In a robot's wrist, this part carries torque from a strain wave reducer's flexible cup to the inner ring of a crossed roller bearing: 98 N m at peak, and 125 N m when the brake holds. Heights are from the ring's upper face. The ring is 15 mm thick and has a 55 mm bore and eight holes for M5 x 30 screws on a 65 mm circle, which go on into the tool flange below. The outer ring begins at 85 mm diameter. The cup's boss sits at 15 mm; it is 40 mm across and 5 mm thick, with a 20 mm hole and eight M6 x 16 screws on a 30 mm circle. Outside the boss the cup's thin floor flexes and must touch nothing. The housing around is 92 mm wide up to 14 mm. We need 100 a year.

All faces are round and must run true to each other, so the hub is turned from C45, then drilled, tapped and blackened.

A 54.98 mm spigot, 6 mm long, centres it in the bearing, and a 19.98 mm one, 3 mm high, centres the cup. The flange is 76 mm across and 6 mm thick. It covers the M5 heads, clears the outer ring and leaves those screws 9 mm in the tool flange.

The seat for the cup is 40 mm across, like the boss. At that width the M6 threads would have only 2 mm of wall, so from 2 mm below the seat the stem widens to 46 mm. That gives 5 mm of wall and keeps clear of the flexing floor.

The cup is held by friction. Eight M6 screws at about 12 kN each give 8 x 12,000 x 0.15 x 0.015 = 216 N m, against the 125 N m of the brake. They reach 11 mm into threads 13 mm deep.

The part in FreeCAD (millimetres):

```python
"""Drive hub."""

import math
import FreeCAD as App
import Part
from FreeCAD import Vector

PITCH = {3: 0.5, 4: 0.7, 5: 0.8, 6: 1, 8: 1.25, 10: 1.5, 12: 1.75, 16: 2}
TAP_DRILL = {3: 2.5, 4: 3.3, 5: 4.2, 6: 5, 8: 6.8, 10: 8.5, 12: 10.2}
CLEAR = {3: 3.4, 4: 4.5, 5: 5.5, 6: 6.6, 8: 9, 10: 11, 12: 13.5, 16: 17.5}
FIT = 0.04  # half of it comes off each spigot's diameter
EDGE = 0.5  # lead-in chamfer
RECESS = 3  # height of the spigot that centres the cup
WRIST_Z = 1313
SPLINE_Z = 1378
CUP_L = 22
CUP_BOSS = 40
CUP_HOLE = 20
CUP_PCD = 30
CUP_SCREWS = 8
CUP_THREAD = 6
CUP_STEM, CUP_RELIEF = 46, 2  # the drive hub is wider round its threads, and clears the cup's diaphragm
ROLLER_BORE = 55
ROLLER_W = 15
ROLLER_PCD = (65, 105)
ROLLER_SCREWS = 8
RETAINER_T = 13
DRIVE_HUB_D = 76
DRIVE_HUB_T = 6
SPIGOT_H = 6
ROLLER_Z = WRIST_Z + RETAINER_T


def ring(pcd, count, z=0, start=0):
    """Points on a bolt circle."""
    angles = [math.radians(start + 360 * k / count) for k in range(count)]
    return [Vector(pcd / 2 * math.cos(a), pcd / 2 * math.sin(a), z) for a in angles]


def hole(d, depth, top):
    return Part.makeCylinder(d / 2, depth, top, Vector(0, 0, -1))


def blind_thread(d, depth, top):
    return hole(d, depth, top).fuse(hole(TAP_DRILL[d], depth + 3 * PITCH[d], top))


def eased(points):
    """A half section (r, 0, z), anticlockwise, with a lead-in chamfer on each outside corner."""
    out = []
    for before, here, after in zip(points[-1:] + points, points, points[1:] + points[:1]):
        a, b = here - before, after - here
        if here.x and a.x * b.z - a.z * b.x > 0 and min(a.Length, b.Length) > 2.5 * EDGE:
            out += [here - a * (EDGE / a.Length), here + b * (EDGE / b.Length)]
        else:
            out.append(here)
    return out


def stepped(outside, inside=None, z=0):
    """The half section of a round piece that starts at z; outside and inside are rising steps (diameter, up to z)."""
    def wall(steps):
        starts = [z] + [top for _, top in steps]
        return [Vector(d / 2, 0, h) for (d, top), low in zip(steps, starts) for h in (low, top)]
    return wall(outside) + wall(inside or [(0, outside[-1][1])])[::-1]


def half_section(points):
    return Part.Face(Part.makePolygon(points + points[:1]))


DRIVE_HUB_H = SPLINE_Z - CUP_L - ROLLER_Z - ROLLER_W
DRIVE_HUB = eased(stepped([(ROLLER_BORE - FIT / 2, 0), (DRIVE_HUB_D, DRIVE_HUB_T), (CUP_STEM, DRIVE_HUB_H - CUP_RELIEF), (CUP_BOSS, DRIVE_HUB_H),
                           (CUP_HOLE - FIT / 2, DRIVE_HUB_H + RECESS)], z=-SPIGOT_H))

hub = half_section(DRIVE_HUB).revolve(Vector(0, 0, 0), Vector(0, 0, 1), 360)
for p in ring(ROLLER_PCD[0], ROLLER_SCREWS, DRIVE_HUB_T):
    hub = hub.cut(hole(CLEAR[5], DRIVE_HUB_T, p))
for p in ring(CUP_PCD, CUP_SCREWS, DRIVE_HUB_H):
    hub = hub.cut(blind_thread(CUP_THREAD, 13, p))

result = hub
Part.show(result)
```
